A drone's tilting camera needs a housing under the belly. In mm: x to the tail, y right, z up from the ground.

- Head: axis x −41, z 31; ball 24 across, 19.4 wide; lens tube reaches 15.5, level to straight down. Left pivot 6 across, to y −12.
- Servo plate with right pivot: x −48.4 to −8.3, y 10 to 11.7, z 28.5 to 43.4, with a round end of radius 7.4 about the head's axis, down to z 23.6; gears reach y 15.4. Plate and head enter together from above.
- Video board: underside z 37.6, x −7.5 to 15.1, y ±15.5; 2.2 screws at (−4.8, ±12.6). Its 2 W cooler hangs to z 29.4, fins along y.
- From behind: card 11 × 1 at y −9, z 39.4; plug 8 wide at y 9.
- Lid: seats at z 43.4, reaches down to z 41 behind x −10; 1.7 screws at (−49, ±14.6), (13.9, 0).
- Wi-Fi antenna inside.
- 30 g camera, 5 g landings.
- 30,000 yearly.

ABS lets the Wi-Fi signal out, and moulding gives the tub all its seats at once. Walls are 1.3 mm.

The nose is open where the head turns, with cheeks about 0.4 mm beside the ball. The left cheek has a fork 6.2 mm wide and open upward, and a 1.8 mm slot takes the servo plate, so both drop in together.

Six slots in each side, 1.4 mm wide, let air cross the case; three of them face the cooler's fins. They need a slide on each side of the mould. Four more slots in the floor lie under the cooler and open with the main parting.

The floor rises 8.3° toward the tail. Drafted posts carry the board and the lid's screws. Notches in the rear wall admit card and plug. At 5 g the camera weighs only 1.5 N, little even for one lid screw.

CAD program (FreeCAD, mm):

```python
"""Camera case."""

import math
import FreeCAD as App
import Part
from FreeCAD import Vector

TILT_X = -41
TILT_Z = 31
PILOT = 1.7
BOSS = 4.4
DRAFT = 1
SMALL_PILOT = 1.35
CASE_FRONT, CASE_REAR, CASE_HALF, CASE_WALL, CASE_TOP = -51.9, 16.7, 17.5, 1.3, 44.7
CASE_KEEL, CASE_SLOPE = 19.9, 8.3
CASE_RIM = 43.4
CASE_REAR_RIM = 40.5
CASE_STEP_X = -10
VENT_X, VENT_PITCH, VENTS, VENT_WIDE, VENT_TOP = -15.8, 4.5, 6, 1.4, 37.4
BALL_FLAT = 9.7
TRUNNION = 6
CHEEK_Y = BALL_FLAT + 0.3
LID_SCREWS = [(-49, -14.6), (-49, 14.6), (13.9, 0)]
LID_BOSS = 3.8
AIR_SLOTS = (-4, 0, 4, 8)  # in the floor, below the heat sink
PLATE_THICK = 1.7
PLATE_R = 7.4
PLATE_REAR = -8.3
PLATE_BOTTOM = 28.5
VIDEO_Z = 37.6
VIDEO_REAR = 15.1
VIDEO_HALF = 15.5
VIDEO_SCREWS = [(-4.8, -12.6), (-4.8, 12.6)]
LOOM_Y = 9
CARD_Y, CARD_Z, CARD_SLOT = -9, 38.75, (11.6, 1.3)  # for a microSD card, 11 x 1 in section


def cone(at, z, d, to, draft=DRAFT):
    """A drafted post or core pin: d across at z, and growing from there to the height 'to' (shrinking, if the draft is negative)."""
    high = abs(to - z)
    return Part.makeCone(d / 2, d / 2 + high * math.tan(math.radians(draft)), high, Vector(at[0], at[1], z), Vector(0, 0, to - z))


def rib(x, y, z, long, wide, to, draft=DRAFT):
    """A drafted block: long by wide at z, and growing from there to the height 'to'."""
    grow = 2 * abs(to - z) * math.tan(math.radians(draft))
    ends = []
    for h, g in ((z, 0), (to, grow)):
        a, b = (long + g) / 2, (wide + g) / 2
        ends.append(Part.makePolygon([Vector(x + i * a, y + j * b, h) for i, j in ((-1, -1), (1, -1), (1, 1), (-1, 1), (-1, -1))]))
    return Part.makeLoft(ends, True, True)


def prism(points, along):
    """A closed polygon, extruded."""
    return Part.Face(Part.makePolygon(points + points[:1])).extrude(along)


def camera_tub(inset):
    """The camera case's outside, drawn in by inset: a sloping keel between round ends."""
    lean, slope, top = math.tan(math.radians(DRAFT)), math.tan(math.radians(CASE_SLOPE)), CASE_TOP + 1
    front, rear, half = CASE_FRONT + inset, CASE_REAR - inset, CASE_HALF - inset
    keel = [CASE_KEEL + inset + (x - TILT_X) * slope for x in (front, rear)]
    nose, heel = (front + 15 * lean, keel[0]), (rear - 15 * lean, keel[1])
    side = [(front - 12 * lean, top), nose, heel, (rear + 4 * lean, top)]
    tub = prism([Vector(x, -half - 2, z) for x, z in side], Vector(0, 2 * (half + 2), 0))
    for (x, z), radius in ((nose, 10.8 - inset), (heel, 6.5 - inset)):
        corner = min(tub.Edges, key=lambda e: e.CenterOfMass.distanceToPoint(Vector(x, 0, z)))
        tub = tub.makeFillet(radius, [corner])
    end = [(-half, top + 1), (-half + 30 * lean, top - 29), (half - 30 * lean, top - 29), (half, top + 1)]
    tub = tub.common(prism([Vector(-80, y, z) for y, z in end], Vector(160, 0, 0)))
    rounded = [e for e in tub.Edges if abs(e.CenterOfMass.y) > half - 1 and e.CenterOfMass.z < top - 0.1]
    return tub.makeFillet(2.2 - inset, rounded)


def vents():
    """Six slots in each side, their feet following the keel."""
    slots = []
    r, y = VENT_WIDE / 2, -CASE_HALF - 25
    for k in range(VENTS):
        high = 8.4 - 0.55 * k
        x, low, top = VENT_X + k * VENT_PITCH, VENT_TOP - high + r, VENT_TOP - r
        outline = Part.Wire([
            Part.LineSegment(Vector(x + r, y, low), Vector(x + r, y, top)).toShape(),
            Part.Arc(Vector(x + r, y, top), Vector(x, y, top + r), Vector(x - r, y, top)).toShape(),
            Part.LineSegment(Vector(x - r, y, top), Vector(x - r, y, low)).toShape(),
            Part.Arc(Vector(x - r, y, low), Vector(x, y, low - r), Vector(x + r, y, low)).toShape(),
        ])
        slots.append(Part.Face(outline).extrude(Vector(0, -2 * y, 0)))
    inner = CASE_HALF - CASE_WALL - 0.8
    return Part.makeCompound(slots).cut(Part.makeBox(200, 2 * inner, 200, Vector(-100, -inner, -100)))


def ball_bay():
    """The opening in which the ball head turns, open to the top."""
    return rib(TILT_X - 4.3, 0, CASE_KEEL - 5, 27.4, 2 * CHEEK_Y - 0.1, CASE_TOP + 2, 0.5)


def stepped(x, low, to, reach):
    """The space between the camera's stepped seam and the height 'to'."""
    side = [(CASE_FRONT - reach, CASE_RIM), (x - 1.5, CASE_RIM), (x, low), (CASE_REAR + reach, low), (CASE_REAR + reach, to), (CASE_FRONT - reach, to)]
    return prism([Vector(px, -CASE_HALF - reach, pz) for px, pz in side], Vector(0, 2 * (CASE_HALF + reach), 0))


def above_rim(reach=5):
    return stepped(CASE_STEP_X, CASE_REAR_RIM, CASE_RIM + reach, reach)


def rear_notches():
    """For the memory card and for the loom's plug."""
    return [rib(CASE_REAR, CARD_Y, CARD_Z, 4, CARD_SLOT[0], CASE_RIM), rib(CASE_REAR, LOOM_Y, VIDEO_Z + 1, 4, 8.6, CASE_RIM)]


def floor_slots():
    return [rib(x, 0, CASE_KEEL + 3, VENT_WIDE, 14, CASE_KEEL + 12) for x in AIR_SLOTS]


PLATE_Y = CHEEK_Y + PLATE_THICK / 2


def plate_outline(lean=0):
    """The tilt plate from the side; with a lean, the seat that it drops into."""
    front = TILT_X - PLATE_R
    meet = TILT_X + math.sqrt(PLATE_R**2 - (TILT_Z - PLATE_BOTTOM) ** 2)
    start, end = Vector(front, PLATE_Y, TILT_Z), Vector(meet, PLATE_Y, PLATE_BOTTOM)
    return Part.Face(Part.Wire([
        Part.Arc(start, Vector(TILT_X, PLATE_Y, TILT_Z - PLATE_R), end).toShape(),
        *Part.makePolygon([
            end,
            Vector(PLATE_REAR, PLATE_Y, PLATE_BOTTOM),
            Vector(PLATE_REAR, PLATE_Y, CASE_RIM),
            Vector(front - lean, PLATE_Y, CASE_RIM),
            start,
        ]).Edges,
    ]))


def trunnion_fork():
    """The slot for the left trunnion, open to the top."""
    r = TRUNNION / 2 + 0.1
    left, right = Vector(TILT_X - r, 0, TILT_Z), Vector(TILT_X + r, 0, TILT_Z)
    outline = Part.Wire([
        Part.Arc(left, Vector(TILT_X, 0, TILT_Z - r), right).toShape(),
        *Part.makePolygon([
            right,
            Vector(TILT_X + TRUNNION / 2 + 0.35, 0, TILT_Z + 15),
            Vector(TILT_X - TRUNNION / 2 - 0.35, 0, TILT_Z + 15),
            left,
        ]).Edges,
    ])
    return Part.Face(outline).extrude(Vector(0, -CHEEK_Y - 2, 0))


def make_camera_case():
    ribs = [rib(TILT_X - 2.5, side * (CHEEK_Y + 0.6), CASE_RIM, 21, 1.3, CASE_KEEL - 2, 0.5) for side in (-1, 1)]
    ribs.append(rib(PLATE_REAR - 1.5, PLATE_Y, PLATE_BOTTOM + 2, 1.2, 5.5, CASE_KEEL, 0.5))
    deep = PLATE_THICK / 2 + 0.05
    seat = plate_outline(0.2).translated(Vector(0, -deep, 0)).extrude(Vector(0, 2 * deep, 0))
    inside = [r.cut(seat) for r in ribs]
    inside += [rib(x, y, CASE_RIM, LID_BOSS, LID_BOSS, CASE_KEEL, 0.5) for x, y in LID_SCREWS]
    inside += [cone(at, VIDEO_Z, BOSS, CASE_KEEL, 0.5) for at in VIDEO_SCREWS]
    inside += [rib(VIDEO_REAR - 1.5, side * (VIDEO_HALF - 2.5), VIDEO_Z, 5, 1, CASE_KEEL, 0.5) for side in (-1, 1)]
    middle = camera_tub(CASE_WALL / 2)
    inside = [solid for part in inside for solid in part.common(middle).Solids]

    case = camera_tub(0).cut(above_rim()).cut(camera_tub(CASE_WALL))
    case = case.fuse(inside).removeSplitter()
    case = case.cut(ball_bay())
    case = case.cut(trunnion_fork())  # fork for the left trunnion
    case = case.cut(vents())
    case = case.cut([*rear_notches(), *floor_slots()])
    case = case.cut([cone(at, CASE_RIM - 6, SMALL_PILOT - 0.05, CASE_TOP, 0.5) for at in LID_SCREWS])
    case = case.cut([cone(at, VIDEO_Z - 6.2, PILOT - 0.05, VIDEO_Z + 1, 0.5) for at in VIDEO_SCREWS])
    return case.removeSplitter()


result = make_camera_case()
Part.show(result)
```
